A glass tube, 23 mm in diameter, must be gripped in the front end of a turning hollow shaft, and freed by hand with a sixth of a turn. This part does the gripping.

Measured from the shaft's front end: the shaft has an M33 x 3 thread over its last 22 mm. A rubber ring, 22.6 x 3, lies round the tube against the end face. The drive's flat cover is 34 mm behind, with a 36 mm opening round the shaft. The tube's collar, 32 mm across, starts 18 mm in front.

A separate nut with an M40 x 3 internal thread must run on this part and travel forward, to push a stuck flask off the tube; that pulls with about 50 N. Vacuum draws the tube inward with 31 N. It spins at up to 200 rpm, with solvent on the user's gloves. Yearly need: 1,500.

To grip glass without scratching it, I squeeze the rubber ring. A 45 degree cone inside the part pushes it back against the shaft and inward on to the tube. A sixth of a turn at 3 mm pitch moves the cone 0.5 mm.

The part is moulded in glass-filled polypropylene, which solvent on gloves doesn't harm. A core that unscrews forms the internal M33 thread. The hand rim is 79 mm across and 16 mm deep, with 48 ribs. It is hollow at the back, with a 3 mm front wall, so it cools evenly, and its skirt ends 1 mm from the cover and hides the opening.

In front, a 23.5 mm long nose carries the M40 x 3 thread for the ejecting nut and ends 11.5 mm short of the tube's collar. The nose is thin: 3.5 mm between the two threads' major diameters and about 1.7 mm at the outer thread's root. The 50 N pull is light for it.

The model, in FreeCAD:

```python
"""Lock ring. z = 0 is its back edge, 33 mm behind the shaft's front end, and z runs forward.

SHAFT_END, RING_Z and NOSE_END count from a point on the axis 90 mm behind the shaft's front end.
"""

import math
import FreeCAD as App
import Part
from FreeCAD import Vector

DRAFT = 1
SLOPE = math.tan(math.radians(DRAFT))
WALL = 3  # mouldings
SHAFT_END = 90
SHAFT_THREAD = (33, 3)
RING_Z = 57
RING_D = 79
RING_H = 16
NOSE_END = 96.5
NOSE_THREAD = (40, 3)
TUBE_NECK = 23


def corners(points):
    """(x, z), (x, z, radius) for a rounded corner: as a chain of (end, arc's middle or None)."""
    chain = []
    for k, p in enumerate(points):
        here = Vector(p[0], 0, p[1])
        if len(p) == 3:
            a, b = [(Vector(q[0], 0, q[1]) - here).normalize() for q in (points[k - 1], points[(k + 1) % len(points)])]
            half = math.acos(a.dot(b)) / 2
            reach = p[2] / math.tan(half)
            middle = here + (a + b).normalize() * (p[2] / math.sin(half) - p[2])
            chain += [(here + a * reach, None), (here + b * reach, middle)]
        else:
            chain.append((here, None))
    return chain


def half_section(points):
    """Half a section, (radius, z), ready to revolve."""
    chain = corners(points)
    edges = [Part.LineSegment(a, b).toShape() if mid is None else Part.Arc(a, mid, b).toShape()
             for (a, _), (b, mid) in zip(chain[-1:] + chain, chain)]
    return Part.Face(Part.Wire(edges))


def ribs(r, z0, z1, size, count):
    """Round grip ribs on a drafted wall of radius r."""
    rib = Part.makeCone(size, 0.85 * size, z1 - z0)
    rib.Placement = App.Placement(Vector(r, 0, z0), App.Rotation(Vector(0, 1, 0), -DRAFT))
    return [rib.rotated(Vector(0, 0, 0), Vector(0, 0, 1), 360 * k / count) for k in range(count)]


r, h, nose, bore, end, hole_r = RING_D / 2, RING_H, NOSE_THREAD[0] / 2, SHAFT_THREAD[0] / 2, NOSE_END - RING_Z, TUBE_NECK / 2 + 0.3
seat = SHAFT_END - RING_Z + 0.6
section = half_section([(r - 4, 0), (r, 0), (r - 0.1, 3), (r - 1.4, 3), (r - 1.4 - (h - 3) * SLOPE, h, 1), (nose, h), (nose, end - 1), (nose - 1, end),
                        (hole_r, end), (hole_r, seat + 3.5), (hole_r + 3.5, seat), (bore, seat), (bore, h - WALL), (r - 4.3, h - WALL, 1)])
lock = section.revolve(Vector(0, 0, 0), Vector(0, 0, 1), 360)
lock = lock.fuse(ribs(r - 1.7, 2.5, h - 1, 1.5, 48)).removeSplitter()

result = lock
Part.show(result)
```
